The deck of a wheeled washing robot meets a removable end cover in a lap joint. The cover's flat tab reaches under the deck's edge, and spray must not get through between them.

Requirements:
- Lap: 10 mm deep, measured inward from the deck's edge. The tab is 439 wide.
- Gap between tab and deck with the cover screwed on: 1.4 mm.
- At each end of the tab stands the edge of a side flange; the two edges are 440 apart, and the seal has to reach them.
- The cover comes off for battery service, so the seal stays with it and must spring back.
- Thin sheet on both sides: low closing force.
- Outdoors, wet, with some dirt. 80 a year.

Sheet metal 2 mm thick would bow between its screws over a hard rubber strip, so this is closed-cell EPDM sponge. It takes up uneven gaps at low force and doesn't soak up water.

A 2 mm strip in the 1.4 mm gap is squeezed by 30%, which leaves it room to recover each time the cover comes off. It is 8 wide in the 10 mm lap, set in 1 mm from the deck's edge and from the tab's end, so neither edge pinches it. The length is 442, 1.5 mm past the tab at each end, so that each end is pressed 1 mm against its side flange. A length of 440 only just reaches the flanges: nothing presses the ends against them, and a strip cut 1 mm short lets spray past. The ends are tucked in between the flanges as the cover goes on. It is a plain rectangle cut from sheet and glued to the tab.

CAD program (CadQuery, mm):

```python
"""Seam gasket. Closed-cell sponge on an end cover's tab, squeezed 30% by the deck.
It is drawn in its place on the robot: the origin is on the ground at the robot's middle, the deck's edge is at y = -233 and the deck's underside at z = 358.
It is drawn unsqueezed, so its top lies 0.6 inside the deck and each end 1 inside a side flange."""

import cadquery as cq

HALF_WIDTH = 250
DECK = 360
DECK_END = 233
COVER_T = 2
PANEL_FLANGE = 30
TAB_END = 223
SEAM_FOAM = 2
SQUEEZE = 0.7
END_PRESS = 1  # at each end, against the side flange's edge
TAB_TOP = DECK - COVER_T - SQUEEZE * SEAM_FOAM

result = (
    cq.Workplane("XY", origin=(0, -(DECK_END + TAB_END) / 2, TAB_TOP))
    .rect(2 * (HALF_WIDTH - PANEL_FLANGE + END_PRESS), DECK_END - TAB_END - 2)
    .extrude(SEAM_FOAM)
)
```
